The upper skin of a driverless vehicle floats as a touch bumper, and this piece carries it. Positions are from its centre, x forward, heights from its underside, in mm. It slides on four 19 mm caps at (±240, ±240). Rubber buffers with M4 screws centre it at (47, ±232). Ball plungers, 5 across, press up at (−70, ±241) and must be pushed in when it shifts. Lift sleeves, 25 across, pass through at (±232, 0) and (0, ±228) and should stop it after about 25 fore and aft and 8 sideways. The skin is 5 thick and 600 square outside, its walls ending 30 up, with M3 screws 24 up and 8 either side of each flank's middle. Two 16 mm controls sit in the left flank at x −100 and −65, 18.5 up. A lifting frame, up to 510 across, moves just above. When it is down, the flanges of its four ball nuts lie level with this sheet at (±96, ±200), 58 across and cut flat to 44 sideways. Brackets and ties follow a hole list. 24 a year.

A light ring that holds four straight walls suggests folded sheet: 3 mm 5052 aluminium, laser-cut, with a flange 30 high on each side. The flanges' outer faces are 590 apart, so 5 mm panels make 600. Each is 480 long and relieved at both ends, which lets it bend without tearing.

The opening is mostly 540 wide, for finger room round the lifting frame. Corner gussets stay on the caps as the tray shifts. Arms reach inward to buffers and plungers. The plunger's arm spans 37 to 108 from the middle, so a plunger at 70 stays under it through 25 either way.

Between the arms the edge lies at 248.5, 8 mm from the sleeve, and the arms' sides are 24.5 from it: those are the stops. Alone, they would fail when the tray is pushed forward and sideways at once: at 8 sideways the buffer's arm would strike a lowered ball nut's flange after 19 forward, and at 24.5 it would overlap it by 4 mm. So a 45 degree chamfer of 15 x 15 mm fills the corner at the root of each plunger's arm, (−37, ±248.5). The sleeve then stops the tray once the two shifts add up to 25, and the arm clears the flange by 1 mm. A tray that is turned by 2 degrees as well can still touch there, but the vehicle is meant to touch things only as it docks, at 0.1 m/s, and from that speed it brakes within 14 fore and aft and 5 sideways of a first touch, well short of that. Each plunger rests in a 90 degree countersink, whose slope pushes it in whichever way the tray moves. Countersinks and flange holes are cut after bending, to hold their places. So are the four bracket holes that lie 284 from the middle: they end 2 mm short of the bend, which would pull them out of round.

The part in CadQuery (millimetres):

```python
"""Top tray."""

import math
import cadquery as cq

SIDE = 600
PANEL_T = 5
RIM_Z = 147
STEP = 10
UPPER_SCREWS = [(x, 141) for x in (-8, 8)]
INSIDE = SIDE / 2 - PANEL_T
CLEAR = {3: 3.4, 4: 4.5, 5: 5.5, 6: 6.6, 8: 9, 10: 11}
SHEET_T, SHEET_R = 3, 4  # trays and brackets
TOP_TRAY_Z, TRAY_CORNER, TRAY_CORNER_R, TRAY_FLANGE_L, TRAY_RELIEF = 117, 294, 2, 480, 4
TOP_TRAY_TOP = TOP_TRAY_Z + SHEET_T
TOP_TRAY_OPENING, TOP_TRAY_GUSSET, TOP_TRAY_BAY, TOP_TRAY_STOP = 270, (218, 222), (140, 277), 248.5  # the opening keeps a finger's room to the lifting frame
TRAY_ARM_X, TRAY_ARM_Y, TRAY_ARM_W, TRAY_ARM_TIP = 47, 232, 20, 224
TOP_TRAY_CHAMFER = 15  # it meets the sleeve when the tray is pushed forward and sideways at once, before the buffer's arm strikes a ball nut
TIE_Y = -275
TIE_SPAN = 10
TIE_HOLE = 4
TIE_T = 1
TIE_PLACES = [(1, -110), (1, 30), (1, 170), (2, -170), (2, -80), (2, 115)]  # side, and place along it
DIMPLE_D, DIMPLE_HOLE = 8, 3.4  # a 90 degree countersink in a tray, in which a switch's plunger rests
UPPER_SWITCH = (-70, 241)
SWITCH_ARM = (108, 230.5)
STOPS = {1: -162, 2: 162}
STOP_H = 21
STOP_SUNK = 1
STOP_SCREW_X = 26
STOP_SCREW_Z = 9
STOP_BACK = SIDE / 2 - STOP_SUNK - STOP_H - SHEET_T
START_X = 100
SOUNDER_X = 65
WALL_CONTROL_Z = 135.5
FLANGE_HOLE = 16.5
EAR_L = 9
RADIO = ((40, 44, 22), [(247, 262, TOP_TRAY_TOP, 0)])


def shifted(points, x, y):
    return [(x + u, y + v) for u, v in points]


def turned(points, quarters):
    """Points of the side at -y, carried round to other sides."""
    return [[(x, y), (-y, x), (-x, -y), (y, -x)][k] for k in quarters for x, y in points]


def both_sides(*points):
    """Points of the left side, then the same on the right."""
    return [(x, side * y) for side in (1, -1) for x, y in points]


def on_circle(pcd, angles):
    return [(pcd / 2 * math.cos(math.radians(a)), pcd / 2 * math.sin(math.radians(a))) for a in angles]


def ears(unit):
    (length, _, _), places = unit
    return [p for x, y, _, turn in places for p in shifted(on_circle(length + EAR_L, (turn, turn + 180)), x, y)]


TOP_BUFFERS = both_sides((TRAY_ARM_X, TRAY_ARM_Y))
UPPER_SWITCHES = both_sides(UPPER_SWITCH)
STOP_SCREWS = [p for k, x in STOPS.items() for p in turned([(x + side * STOP_SCREW_X, -STOP_BACK - STOP_SCREW_Z) for side in (1, -1)], [k])]
TIE_HOLES = [p for k, x in TIE_PLACES for p in turned([(x, TIE_Y - TIE_SPAN / 2 - TIE_T)], [k])]


def outline(points):
    """A polygon; a corner's third value is its radius."""
    wire = cq.Wire.makePolygon([cq.Vector(x, y, 0) for x, y, _ in points], close=True)
    for x, y, radius in points:
        corner = cq.Workplane(obj=wire).vertices(cq.selectors.NearestToPointSelector((x, y, 0))).val()
        wire = wire.fillet2D(radius, [corner])
    return wire


def rounds(points, d):
    return cq.Workplane("XY").pushPoints(points).circle(d / 2).extrude(SHEET_T)


def cross_holes(body, places, d, depth):
    """Holes that run along +z of each place."""
    for point, way in places:
        body = body.cut(cq.Workplane(cq.Plane(origin=point, normal=way)).circle(d / 2).extrude(depth))
    return body


TRAY_FLAT = INSIDE - SHEET_T - SHEET_R


def tray_floor():
    """The floor of a tray, relieved at both ends of each flange."""
    along, across = 2 * (TRAY_FLAT + 8), TRAY_FLANGE_L + TRAY_RELIEF
    return (
        cq.Workplane("XY")
        .rect(2 * TRAY_CORNER, 2 * TRAY_CORNER)
        .extrude(SHEET_T)
        .edges("|Z")
        .fillet(TRAY_CORNER_R)
        .cut(cq.Workplane("XY").polarArray(TRAY_FLAT + 10, 0, 360, 4).rect(20, TRAY_FLANGE_L).extrude(SHEET_T))
        .cut(cq.Workplane("XY").rarray(along, across, 2, 2).slot2D(24, TRAY_RELIEF).extrude(SHEET_T))
        .cut(cq.Workplane("XY").rarray(across, along, 2, 2).slot2D(24, TRAY_RELIEF, 90).extrude(SHEET_T))
    )


def tray_flange(height):
    """A bent L, with its foot in the floor and its leg upright."""
    return (
        cq.Workplane("XZ")
        .moveTo(TRAY_FLAT - 1, 0)
        .lineTo(TRAY_FLAT, 0)
        .tangentArcPoint((INSIDE, SHEET_R + SHEET_T), relative=False)
        .lineTo(INSIDE, height)
        .lineTo(INSIDE - SHEET_T, height)
        .lineTo(INSIDE - SHEET_T, SHEET_T + SHEET_R)
        .tangentArcPoint((TRAY_FLAT, SHEET_T), relative=False)
        .lineTo(TRAY_FLAT - 1, SHEET_T)
        .close()
        .extrude(TRAY_FLANGE_L / 2, both=True)
    )


def on_flanges(points, quarters, floor_z):
    """Where holes start in the outer faces of a tray's flanges, and their way; each point is a place along its side and a height."""
    return [((*turned([(x, -INSIDE)], [k])[0], z - floor_z), (*turned([(0, 1)], [k])[0], 0)) for k in quarters for x, z in points]


TOP_TRAY_THREADS = on_flanges(UPPER_SCREWS, (0, 2), TOP_TRAY_Z)
FLANGE_HOLES = on_flanges([(x, WALL_CONTROL_Z) for x in (START_X, SOUNDER_X)], [2], TOP_TRAY_Z)


def top_tray_opening():
    """Gussets slide on the posts' caps; at each side one arm reaches a buffer and a wider one a switch, and the edge between them stops on a guide sleeve."""
    (x, y), edge, (bay_x, bay_y), (wide, tip) = TOP_TRAY_GUSSET, TOP_TRAY_OPENING, TOP_TRAY_BAY, SWITCH_ARM
    near, far = TRAY_ARM_X - TRAY_ARM_W / 2, TRAY_ARM_X + TRAY_ARM_W / 2
    root = (near, TOP_TRAY_STOP, 4)
    sloped_root = [(near, TOP_TRAY_STOP - TOP_TRAY_CHAMFER, 1), (near - TOP_TRAY_CHAMFER, TOP_TRAY_STOP, 1)]
    ends = [(bay_x - STEP, -edge, 4), (bay_x, -bay_y, 4), (x, -bay_y, 4), (x, -y, 4), (edge, -y, 4), (edge, y, 4), (x, y, 4), (x, edge, 4)]
    front, rear = (
        [(u, -v, r) for u, v, r in arm[::-1]] + ends + arm
        for arm in ([(far, edge, 8), (far, TRAY_ARM_TIP, 8), (near, TRAY_ARM_TIP, 8), root], [(wide, edge, 8), (wide, tip, 4), (near, tip, 2), *sloped_root])
    )
    return outline(front + [(-u, v, r) for u, v, r in rear[::-1]])


def dimples(body, points):
    """In the face that looks down."""
    below = cq.Workplane(cq.Plane(origin=(0, 0, 0), xDir=(1, 0, 0), normal=(0, 0, -1)))
    return body.copyWorkplane(below).pushPoints([(x, -y) for x, y in points]).cskHole(DIMPLE_HOLE, DIMPLE_D, 90, depth=SHEET_T)


tray = tray_floor()
flange = tray_flange(RIM_Z - TOP_TRAY_Z)
for turn in range(0, 360, 90):
    tray = tray.union(flange.rotate((0, 0, 0), (0, 0, 1), turn))
tray = tray.cut(cq.Workplane("XY").add(top_tray_opening()).toPending().extrude(SHEET_T))
tray = tray.cut(rounds(TOP_BUFFERS, CLEAR[4]))
tray = dimples(tray, UPPER_SWITCHES)
tray = tray.cut(rounds(TIE_HOLES, TIE_HOLE))
tray = tray.cut(rounds(STOP_SCREWS + ears(RADIO), 4))
tray = cross_holes(tray, TOP_TRAY_THREADS, 3, SHEET_T)
tray = cross_holes(tray, FLANGE_HOLES, FLANGE_HOLE, SHEET_T)

result = tray
```
